For the left fin of a drone we need a rudder, 60 a year, that swings ±25° on an upright 2 mm rod. In mm from the aircraft's nose at ground level (x right, y forward, z up), the rod stands at x -259, y -930. The fin's fixed part ends at y -927.2, with stop faces at z 151.7 and 266.3; both warm by up to 50 K in the sun, but a carbon strip holds back part of the fin's growth.

The rudder carries on the fin's section, about 12 thick at the hinge, to a 2 mm edge near y -970. On its inner side it takes a horn whose wedge-shaped root reaches in to x -256.8 between y -931.4 and -957, 10 high in front and 2 behind, centred on z 203. A 3 mm peg on the root goes 4 deeper at y -942. The pushrod loads the horn with 25 N fore and aft at x -242.

The pushrod turns the rudder with 25 N × 17 mm = 0.43 N m, all through the horn's root. I therefore leave a solid band 12.4 mm high across the rudder at z 203 and hollow out the rest to a 0.9 mm skin.

The pocket in that band follows the root with 0.15 mm for glue, and a 3.3 mm hole takes the peg. Sintering in PA12 makes the hollow, the pocket and the aerofoil together.

The rudder runs from z 152 to 266, with 0.3 mm to each stop face. At 100 ppm/K it grows 0.57 mm over 50 K, which just fits the 0.6 mm in all even if the fin didn't grow. Its nose is bevelled 28° each side for 25° of travel. The hinge bore is reamed to 2.1 mm through the 5 mm of solid at each end and relieved to 2.3 mm between. Each end has an opening for the powder.

CAD program (build123d, mm):

```python
"""Left rudder."""

import math
from bisect import bisect
from functools import cache
from itertools import accumulate
from build123d import *

BOND = 0.15  # glue line
SKIN = 0.9
TRAILING_EDGE = 1.0  # blunt
TAIL_END = -980
FIN_X = 259
FIN_ROWS = [  # z, leading edge y, trailing edge y, thickness
    (125, -890, -968, 7), (128, -874, -969, 11), (136, -856, -970, 14), (146, -841, -970, 16), (159, -829, -970, 17),
    (175, -823, -970, 18), (190, -824, -970, 18), (240, -832, -970, 18), (272, -838, -971, 18),
    (283, -841, TAIL_END, 18), (289, -846, TAIL_END, 17), (293, -864, -945, 12)]
FIN_ROOM_ROWS = [  # drawn in where the skin slopes
    (129, -878, -964, 10), (136, -859, -968, 13.4), (146, -843, -969, 15.7), (159, -830.5, -969, 16.8), (175, -824, -969, 17.8),
    (190, -824.5, -969, 17.8), (240, -832.5, -969, 17.8), (272, -838.5, -970, 17.8), (283, -843, -970, 17.6), (289, -852, -950, 14)]
HINGE_HOLE = 2.3
HINGE_BEVEL = 28
HINGE_BEARING = 2.1
TAIL_BEARING = 6
RUDDER_Y = -930
RUDDER_Z = (152, 266)
RUDDER_HORN = (245, -934, 203)
X, Y, Z = Vector(1, 0, 0), Vector(0, 1, 0), Vector(0, 0, 1)
FAR = 1100
ALL = (-FAR, FAR)


def block(xs, ys, zs):
    """A box between two values on each axis."""
    return Solid.make_box(*(abs(b - a) for a, b in (xs, ys, zs)), Plane((min(xs), min(ys), min(zs))))


def rod(d, start, way, length):
    return Solid.make_cylinder(d / 2, length, Plane(Vector(start), z_dir=way))


def about(middle, size):
    return middle - size / 2, middle + size / 2


def prism(axis, span, corners, radius=0):
    """An outline drawn on the other two axes, in the order x, y, z, and extruded over span. A corner may bring its own radius."""
    k = "xyz".index(axis)
    points = [Vector(*c[:k], span[0], *c[k:2]) for c in corners]
    face = Face(Wire.make_polygon(points))
    for point, corner in zip(points, corners):
        if r := corner[2] if len(corner) > 2 else radius:
            face = face.fillet_2d(r, [face.vertices().sort_by_distance(point)[0]])
    return Solid.extrude(face, (X, Y, Z)[k] * (span[1] - span[0]))


def slab(axis, span, us, vs, radius):
    """A box whose edges along axis are rounded."""
    return prism(axis, span, [(us[0], vs[0]), (us[1], vs[0]), (us[1], vs[1]), (us[0], vs[1])], radius)


def join(*solids):
    add(solids, clean=False)


def cut(*solids):
    add(solids, clean=False, mode=Mode.SUBTRACT)


def keep(solid):
    add(solid, clean=False, mode=Mode.INTERSECT)


def faired(rows, count, sizes):
    """Rows at even steps on curves that pass through the given ones without overshoot; the first columns are sizes."""
    steps = [math.hypot(b[0] - a[0], max(abs(v - u) for u, v in zip(a[1:sizes], b[1:sizes]))) for a, b in zip(rows, rows[1:])]
    rates = [[(v - u) / h for u, v in zip(a, b)] for a, b, h in zip(rows, rows[1:], steps)]
    slopes = [rates[0], *([2 * p * q / (p + q) if p * q > 0 else 0 for p, q in zip(a, b)] for a, b in zip(rates, rates[1:])), rates[-1]]
    run, out = [0, *accumulate(steps)], []
    for i in range(count):
        s = run[-1] * i / (count - 1)
        k = min(bisect(run, s) - 1, len(steps) - 1)
        t, h = (s - run[k]) / steps[k], steps[k]
        out.append([(1 + 2 * t) * (1 - t) ** 2 * a + t * (1 - t) ** 2 * h * p + t * t * (3 - 2 * t) * b + t * t * (t - 1) * h * q
                    for a, b, p, q in zip(rows[k], rows[k + 1], slopes[k], slopes[k + 1])])
    return out


def aerofoil(place, nose, tail, thick, camber=0, wall=0, edge=TRAILING_EDGE):
    """A NACA four-digit section from nose to tail, each (y, height). With wall: the room inside it."""
    chord = nose[0] - tail[0]

    def half(s):
        return 5 * thick * (0.2969 * s ** 0.5 - 0.126 * s - 0.3516 * s ** 2 + 0.2843 * s ** 3 - 0.1036 * s ** 4) + s * edge / 2

    def skin(u):
        s = min(u * u, 1)
        arch = 1 - ((s - 0.4) / (0.4 if s < 0.4 else 0.6)) ** 2
        return Vector(nose[0] - s * chord, nose[1] + s * (tail[1] - nose[1]) + camber * arch + math.copysign(half(s), u))

    last = max(k / 1000 for k in range(300, 986) if half(k / 1000) > wall + 0.6) ** 0.5 if wall else 1
    points = []
    for k in range(-14, 15):
        u = last * k / 14
        way = (skin(u + 0.001) - skin(u - 0.001)).normalized()
        p = skin(u) + Vector(-way.Y, way.X) * wall
        points.append(Vector(place(p.X, p.Y)))
    return Wire([Edge.make_spline(points, parameters=list(range(29))), Edge.make_line(points[-1], points[0])])


def fin_section(z, nose, tail, thick, wall=0):
    return aerofoil(lambda y, x: (x, y, z), (nose, FIN_X), (tail, FIN_X), thick, wall=wall, edge=2)


@cache
def fin(wall=0):
    """The right fin."""
    return Solid.make_loft([fin_section(*row, wall) for row in faired(FIN_ROOM_ROWS if wall else FIN_ROWS, 30, 3)])


def hinge_wedge(axis, span, hinge, inset=0):
    """All that lies behind a control surface's bevelled nose."""
    y, across = hinge
    back = 20 * math.tan(math.radians(HINGE_BEVEL))
    nose = y + 2.1 - inset * 1.15
    corners = [(nose, across + 0.9), (nose - back, across + 20.9), (y - 90, across + 20.9), (y - 90, across - 20.9), (nose - back, across - 20.9), (nose, across - 0.9)]
    return prism(axis, span, corners if axis == "x" else [c[::-1] for c in corners])


def hinge_bore(start, way, length, depth):
    """Close at both ends, and relieved between them."""
    return rod(HINGE_BEARING, Vector(start) - way, way, length + 2), rod(HINGE_HOLE, Vector(start) + way * depth, way, length - 2 * depth)


def rudder_horn_prism(grow, xs):
    """The outline of the horn's root, y forward and z up from RUDDER_HORN."""
    return prism("x", xs, [(2.6 + grow, 5 + grow), (-23 - grow, 1 + grow), (-23 - grow, -1 - grow), (2.6 + grow, -5 - grow)])


@cache
def make_right_rudder():
    (z0, z1), at = RUDDER_Z, (0, *RUDDER_HORN[1:])
    with BuildPart() as room:
        join(fin(SKIN))
        keep(hinge_wedge("z", (z0 + 1, z1 - 1), (RUDDER_Y, FIN_X), SKIN))
        cut(block(ALL, ALL, about(at[2], 12.4)), *(block(ALL, (RUDDER_Y - 2.5, FAR), about(z, 10)) for z in RUDDER_Z))
    with BuildPart() as part:
        join(fin())
        keep(hinge_wedge("z", RUDDER_Z, (RUDDER_Y, FIN_X)))
        cut(room.part, *hinge_bore((FIN_X, RUDDER_Y, z0), Z, z1 - z0, TAIL_BEARING), rudder_horn_prism(BOND, (0, FIN_X - 2.2)).translate(at))
        cut(rod(3 + 2 * BOND, (0, at[1] - 8, at[2]), X, FIN_X + 2))
        cut(*(slab("z", about(z, 4), about(FIN_X, 4.2), (RUDDER_Y - 4, RUDDER_Y - 14), 2) for z in RUDDER_Z))  # powder escapes
    return part.part


piece = make_right_rudder()

with BuildPart() as part:
    join(piece.mirror(Plane.YZ))

result = part.part
```
